We need 50,000 outer rings a year for a sealed ball bearing that swivels in a spherical seat of 47 mm. From the bearing's centre plane, the seat has a grease groove 3.15 mm wide, centred 3.05 mm behind. Grease must get from it to the balls at up to 5 degrees of tilt. Eight balls of 7.938 mm run on a 33.5 mm circle with 0.025 mm of total radial play. On each side a seal washer, 40.6 mm across and 0.38 mm thick, rests 5 mm from the centre plane. A steel guard lies on it, and its rim is rolled outward to 41.4 mm to hold both. The ring carries 2,500 N downward and 1,650 N along the shaft.

Rolling contact calls for hardened bearing steel, 100Cr6. The ring is forged, turned, drilled, hardened and then ground, with the raceway honed. Holes and seal undercuts are cut while the steel is soft.

The raceway radius is 4.15 mm, 0.523 of the ball diameter. Its shoulders stand at 39 mm, which covers the ball to about 45 degrees and so takes the thrust.

Two opposite 1 mm holes, 4 mm behind the centre plane, feed the grease. They pass through the shoulder with 0.5 mm or more to the raceway on one side and the seal's step on the other. A 5 degree tilt can shut one, but then moves the other across to the groove's far edge, where it is still open. At 14 mm wide the ring still covers the seat's groove at that tilt. Each side has a 40.8 mm recess for the washer, with a 41.4 mm undercut for the rolled rim.

The model, in FreeCAD:

```python
"""Outer ring."""

import math

import FreeCAD as App
import Part
from FreeCAD import Vector

SPHERE_D = 47
OUTER_W = 14
EDGE = 0.3
BALL_D = 7.938
PITCH_D = 33.5
CLEARANCE = 0.025
SHOULDER_D = 39
OUTER_RACE_R = 4.15
GREASE_HOLE, GREASE_Z = 1, -4  # in the middle of the shoulder, 0.5 clear of raceway and seal
RECESS_D = 40.8
SEAL_Z, UNDERCUT_D, UNDERCUT_Z, UNDERCUT_W = 5, 41.4, 5.35, 1.1
OUTER_RACE_AT = (PITCH_D + BALL_D + CLEARANCE / 2) / 2 - OUTER_RACE_R

top, step = UNDERCUT_Z + UNDERCUT_W, (UNDERCUT_D - RECESS_D) / 2
sphere_r = SPHERE_D / 2
corner_x = math.sqrt(sphere_r**2 - (OUTER_W / 2) ** 2)
edge_angle = math.asin(OUTER_W / 2 / sphere_r) - EDGE / sphere_r
race_z = math.sqrt(OUTER_RACE_R**2 - (SHOULDER_D / 2 - OUTER_RACE_AT) ** 2)

# Shoulder and undercut for a seal on each side
side = [
    Vector(sphere_r * math.cos(edge_angle), 0, sphere_r * math.sin(edge_angle)),
    Vector(corner_x - EDGE, 0, OUTER_W / 2),
    Vector(RECESS_D / 2, 0, OUTER_W / 2),
    Vector(RECESS_D / 2, 0, top + step),
    Vector(UNDERCUT_D / 2, 0, top),
    Vector(UNDERCUT_D / 2, 0, UNDERCUT_Z),
    Vector(RECESS_D / 2, 0, UNDERCUT_Z),
    Vector(RECESS_D / 2, 0, SEAL_Z),
    Vector(SHOULDER_D / 2, 0, SEAL_Z),
    Vector(SHOULDER_D / 2, 0, race_z),
]
other_side = [Vector(p.x, 0, -p.z) for p in reversed(side)]

raceway = Part.Arc(side[-1], Vector(OUTER_RACE_AT + OUTER_RACE_R, 0, 0), other_side[0])
sphere = Part.Arc(other_side[-1], Vector(sphere_r, 0, 0), side[0])
profile = Part.Wire(
    Part.makePolygon(side).Edges
    + [raceway.toShape()]
    + Part.makePolygon(other_side).Edges
    + [sphere.toShape()]
)
ring = Part.Face(profile).revolve(Vector(0, 0, 0), Vector(0, 0, 1), 360)

# Two grease holes beside the raceway, level with the shaft and so out of the load zone
grease_holes = Part.makeCylinder(
    GREASE_HOLE / 2, 2 * SPHERE_D, Vector(-SPHERE_D, 0, GREASE_Z), Vector(1, 0, 0)
)

result = ring.cut(grease_holes)
Part.show(result)
```
